Two toothed belts in a robot's wrist are tightened by idlers that press on their backs. Design the idler's carrier, which also sets the tension. Heights are from the wrist's flat side face.

- Side face: aluminium, with one M4 thread at the idler's place.
- Idler: a ball bearing 15 x 35 x 15.9 mm, inner ring about 21 mm across.
- Belt: 15 mm wide, its middle at 9.45 mm.
- A cover leaves 19 mm above the face.
- The idler's centre must shift by about 4 mm in all, set by hand from outside with the belt in place, and then stay put.
- The belt presses on the idler with up to 200 N.
- 300 a year, two in each robot.

There is one thread and little height, so the adjustment is an eccentric: a pin whose screw hole lies 2 mm off centre. Turning it moves the idler by up to 4 mm, and the screw then clamps it. The belt's 200 N at 2 mm turns it with only 0.4 N m, which friction under the clamped collar resists.

It is turned from C45 bar, and the two off-centre holes are drilled afterwards. A 19 mm collar, 1.5 mm high, touches only the bearing's inner ring and brings its middle to 1.5 + 7.95 = 9.45 mm, level with the belt. The 15.01 mm journal grips the ring.

The M4 head is sunk 4.5 mm, so the top stays at 17.4 mm, under the cover. A 2.5 mm hole on the thick side takes a pin spanner.

The part in build123d (millimetres):

```python
"""Belt eccentric. Carries the idler. A pin spanner turns it until the belt is taut, and its screw clamps it there."""

from collections import namedtuple
from build123d import *

PRESS = 0.01
EDGE = 0.5
CLEARANCE = {3: 3.4, 4: 4.5, 5: 5.5, 6: 6.6, 8: 9, 10: 11, 12: 13.5, 16: 17.5}
COUNTERBORE = {4: 8, 5: 10, 6: 11, 8: 15, 10: 18, 12: 20, 16: 26}


class Bearing(namedtuple("Bearing", "name bore outer wide")):
    journal = property(lambda self: self.bore + PRESS)
    seat = property(lambda self: self.outer - PRESS)


IDLER_BEARING = Bearing("3202", 15, 35, 15.9)
IDLER_THROW = 2
IDLER_COLLAR = (19, 1.5)
IDLER_PIN = (4.6, 2.5)


def spread(place, points, turned=Location()):
    return [place * Pos(x, y) * turned for x, y in points]


DOWN = (Align.CENTER, Align.CENTER, Align.MAX)


def half_section(*points, edge=EDGE):
    """The half section of a turned piece through (diameter, z) corners; outer corners are chamfered."""
    at = [Vector(d / 2, 0, z) for d, z in points]
    sense = sum(a.cross(b).Y for a, b in zip(at, at[1:] + at[:1]))
    outline = []
    for before, here, after in zip(at[-1:] + at, at, at[1:] + at[:1]):
        a, b = before - here, after - here
        if edge and here.X > 0 and abs(a.dot(b)) < 1e-6 and b.cross(a).Y * sense > 0 and min(a.length, b.length) > 2.1 * edge:
            outline += [here + a.normalized() * edge, here + b.normalized() * edge]
        else:
            outline.append(here)
    return Face(Wire.make_polygon(outline))


def turned(*points, edge=EDGE, mode=Mode.ADD):
    revolve(half_section(*points, edge=edge), Axis.Z, mode=mode)


def drill(place, points, diameter, depth):
    with Locations(*spread(place, points)):
        Cylinder(diameter / 2, depth, align=DOWN, mode=Mode.SUBTRACT)


def screw_holes(place, points, size, depth, sunk=0):
    drill(place, points, CLEARANCE[size], depth)
    if sunk:
        drill(place, points, COUNTERBORE[size], sunk)


def level(z):
    return Pos(0, 0, z)


IDLER_TOP, IDLER_SUNK = IDLER_COLLAR[1] + IDLER_BEARING.wide, 4.5

(collar, step), (pin_x, pin_d), journal = IDLER_COLLAR, IDLER_PIN, IDLER_BEARING.journal
with BuildPart() as eccentric:
    turned((0, 0), (collar, 0), (collar, step), (journal, step), (journal, IDLER_TOP), (0, IDLER_TOP), edge=0.3)
    screw_holes(level(IDLER_TOP), [(-IDLER_THROW, 0)], 4, IDLER_TOP, sunk=IDLER_SUNK)
    drill(level(IDLER_TOP), [(pin_x, 0)], pin_d, 4)

result = eccentric.part
```
